This is the springy underpart on which a 65 mg microrobot stands, walks by ringing its legs at 25 to 31 kHz, and feels for objects at least 1 mm ahead of its feet. Take the origin on the floor under the body's middle, x ahead and y to the left: the part's top face lies at 1.487 mm, is clamped from x −1.2 to 0.87 mm and up to 1.6 mm either side (behind x −0.725 mm, only from y −0.7 to 1.6 mm), and is lined up by two pins that slip into 0.3 mm holes at y ±1.2 mm; capacitors hang below it to 0.36 mm above the floor, reaching from x −1.6 to 0.725 mm, on a film flap 0.05 mm under the part, whose tongue runs back to x −1.7 mm. A piezo sheet is glued on top afterwards, whose 0.025 mm polyimide may be bent to no less than ten times its thickness, and 50 robots are built a year.

Spring, feet and feeler can be one sheet. I take rolled copper foil, 0.035 mm thick, which is laser-cut flat and keeps the angle of a single bend at each knee.

At rest, three legs always touch the floor: two in front at y ±1.4 mm, one behind on the centre line. Each runs level for 0.5 mm, which takes the rear one past the capacitors, then turns down by 55°. The knee's outer radius is 0.3 mm, 12 times the polyimide's thickness.

The rear foot carries about 0.30 mN at 1.65 mm from its root. On a leg 0.4 mm wide that is 0.50 µN m / 8.2 × 10⁻⁵ mm³ = 6 MPa, so the copper stays far inside its elastic range. The legs taper to points 0.05 mm wide.

The feeler is a level strip, 0.45 mm wide and 2.85 mm long. Its tip reaches x 3.72 mm, and the front feet 2.55 mm, so it leads them by 1.17 mm. Two holes in the base take the pins.

CAD program (build123d, mm):

```python
"""Leg module. Origin on its top face under the body's middle, 1.487 mm above the floor; x ahead, z up."""

from math import cos, radians, sin
from build123d import *

LEG_W, NEEDLE_W = 0.4, 0.45
FOIL, LEG_FILM, LAYERS, LAYER_T = 0.035, 0.025, 14, 0.0027  # copper, the sheet's polyimide with its glue, and stack make a beam of 0.098
STACK_T = round(LAYERS * LAYER_T, 3)
SHEET_T = LEG_FILM + STACK_T
PIN_HOLES = [(0, -1.2), (0, 1.2)]  # the nest's two pins line up copper, sheet and spacers; as wide as the wells
SPACER_T, WELL_D = 0.05, 0.3  # a spacer on each face of the base, and its wells for the contacts
LEG_ANGLE = 55
KNEE_R = 0.3
LEG_Y, NEEDLE_L = 1.4, 2.85
BASE_W = 2 * LEG_Y + LEG_W
FRONT_ROOT, REAR_ROOT, THIGH = 0.87, -1.2, 0.5  # the base lies between the roots; a leg runs level from there to the knee
POINT_L, POINT_W = 0.32, 0.05
DECK_Z = 1.6  # above the floor
TONGUE_Y = -0.7
STORE = (3.2, 1.45, 0.95, 0.45, 0.2)  # EIA 3216-10; its place takes the largest, 3.4 x 1.8 x 1.0
LEG_Z = DECK_Z - SPACER_T - SHEET_T
SHIN = (LEG_Z - KNEE_R + (KNEE_R - FOIL) * cos(radians(LEG_ANGLE))) / sin(radians(LEG_ANGLE))
UP = (0, 0, 1)
LEGS = {"right leg": (FRONT_ROOT, -LEG_Y, 1), "left leg": (FRONT_ROOT, LEG_Y, 1), "rear leg": (REAR_ROOT, 0, -1)}
LEG_PLACES = [Location((x, y, 0), 90 - 90 * way) for x, y, way in LEGS.values()]
KNEE_AXIS = Axis((THIGH, 0, -KNEE_R), (0, 1, 0))
SHIN_PLANE = Plane(Pos(THIGH, 0, -KNEE_R) * Rot(0, LEG_ANGLE, 0) * Pos(0, 0, KNEE_R))


def shin_outline():
    side = [(0, LEG_W / 2), (SHIN - POINT_L, LEG_W / 2), (SHIN, POINT_W / 2)]
    return [(x, -y) for x, y in side] + side[::-1]


def strip(start, end, width):
    with BuildSketch() as sketch:
        with Locations((start, 0)):
            Rectangle(end - start, width, align=(Align.MIN, Align.CENTER))
    return sketch.sketch


def leg_layer(z, thickness, width, shin):
    """One layer of a leg, from its root at the origin along +x: thigh, knee and shin."""
    with BuildPart() as layer:
        extrude(Pos(0, 0, z) * strip(0, THIGH, width), thickness, dir=UP)
        revolve(layer.faces().sort_by(Axis.X)[-1], KNEE_AXIS, LEG_ANGLE)
        extrude(SHIN_PLANE.offset(z) * shin, thickness, dir=SHIN_PLANE.z_dir)
    return layer.part


def shin_sketch():
    with BuildSketch() as sketch:
        Polygon(*shin_outline(), align=None)
    return sketch.sketch


def base_sketch():
    # It backs the capacitors' flap and its tongue
    with BuildSketch() as sketch:
        with Locations((FRONT_ROOT, BASE_W / 2)):
            Rectangle(FRONT_ROOT + STORE[1] / 2, BASE_W, align=Align.MAX)
            Rectangle(FRONT_ROOT - REAR_ROOT, BASE_W / 2 - TONGUE_Y, align=Align.MAX)
        with Locations(*PIN_HOLES):
            Circle(WELL_D / 2, mode=Mode.SUBTRACT)
    return sketch.sketch


def needle_sketch(inset=0):
    return strip(FRONT_ROOT, FRONT_ROOT + NEEDLE_L - inset, NEEDLE_W - 2 * inset)


# Rolled copper foil: the beams' spring, which keeps the knees' angle and is the foot. It is cut and bent bare, before the piezo sheet goes on
leg = leg_layer(-FOIL, FOIL, LEG_W, shin_sketch())
with BuildPart() as module:
    extrude(Pos(0, 0, -FOIL) * (base_sketch() + needle_sketch()), FOIL, dir=UP)
    with Locations(*LEG_PLACES):
        add(leg)

result = module.part
```
